- Seat for the rack that lifts a robot's vertical ram.
- Ram: welded 150 mm square tube with a 5 mm wall. Datum: its back face and that face's centreline.
- Rack: module 2, 24 × 24 mm, 250 teeth, 1,571 mm long. Its back is 65 mm to one side of the centreline, and its teeth point toward the centreline; their roots are 19.5 mm from the back.
- The pinion's position puts the middle of the rack's width 23.5 mm out from the ram's face.
- Twelve M6 screws hold the rack, 125.66 mm apart, 8 mm from its back, square to the ram's face.
- Load at peak torque: 8.1 kN along the rack, and 2.9 kN pushing it away from the pinion.
- The rack must not creep in years of reversing load.
- 40 a year.

Half the rack's width is 12 mm, so its seat must lie 11.5 mm off the ram's face. A welded tube is not true enough for that. The strip is therefore sawn from bright S235 flat, welded on, and only then milled.

The section is an L. The seat is 20 mm wide and so supports the rack just past its tooth roots. Behind it stands a shoulder 8 mm wide and 8.5 mm high, which takes the 2.9 kN separating force, so the screws need not hold it by friction.

Along the ram, three 6 mm dowels back up the screws. Alone they would carry 8,100 / (3 × 28.3) = 95 MPa in shear. They stand beside the first, a middle and the last screw. Their holes are 8.5 mm deep and blind, and are reamed through the screwed-on rack, so the two match exactly.

The M6 threads go right through the seat and on into the tube's wall. The strip is 1,570 mm long, like the rack.

The model, in CadQuery:

```python
"""Z rack strip. x = 0 is the ram's back face, and +X points out of it; y = 0 is the rack's back, with the face's centreline at y = 65; z = 0 is the strip's mid-length, and +Z points up the ram."""

import math
import cadquery as cq


def row(count, pitch, middle=0):
    return [middle + (k - (count - 1) / 2) * pitch for k in range(count)]


GUIDE_SEAT = 11.5
MODULE = 2
TOOTH = math.pi * MODULE
RACK = 24
RACK_HOLE_HEIGHT = 8
RACK_HOLE_TEETH = 20
RACK_FLAT, RACK_SHOULDER_W, RACK_DOWEL, RACK_DOWEL_L, RACK_DOWELS = 20, 8, 6, 32, 3  # the rack lies against a shoulder and is pinned
Z_RACK_TEETH = 250
Z_RACK_STRIP = (20, 1570)


def rack_screws(teeth):
    """Distances of a rack's screws from its end."""
    return row(teeth // RACK_HOLE_TEETH, RACK_HOLE_TEETH * TOOTH, teeth * TOOTH / 2)


def rack_dowels(teeth):
    """Distances of a rack's dowels from its end: beside the first, the middle and the last screw."""
    screws = rack_screws(teeth)
    return [screws[k * (len(screws) - 1) // (RACK_DOWELS - 1)] + RACK for k in range(RACK_DOWELS)]


RACK_DOWEL_DEPTH = RACK_DOWEL_L - RACK + 0.5
Z_RACK_STRIP_HOLES = [(RACK_HOLE_HEIGHT, z - Z_RACK_TEETH * TOOTH / 2) for z in rack_screws(Z_RACK_TEETH)]
Z_RACK_DOWEL_HOLES = [(RACK_HOLE_HEIGHT, Z_RACK_TEETH * TOOTH / 2 - z) for z in rack_dowels(Z_RACK_TEETH)]

width, length = Z_RACK_STRIP
shoulder = (
    cq.Workplane("XY", origin=(0, -RACK_SHOULDER_W, 0))
    .box(RACK_FLAT, RACK_SHOULDER_W, length, centered=(False, False, True))
)
strip = (
    cq.Workplane("XY")
    .box(GUIDE_SEAT, width, length, centered=(False, False, True))
    .union(shoulder)
    .copyWorkplane(cq.Workplane("YZ", origin=(GUIDE_SEAT, 0, 0)))
    .pushPoints(Z_RACK_STRIP_HOLES)
    .hole(6, GUIDE_SEAT)  # tapped M6
    .copyWorkplane(cq.Workplane("YZ", origin=(GUIDE_SEAT, 0, 0)))
    .pushPoints(Z_RACK_DOWEL_HOLES)
    .hole(RACK_DOWEL, RACK_DOWEL_DEPTH)  # reamed
)

result = strip
```
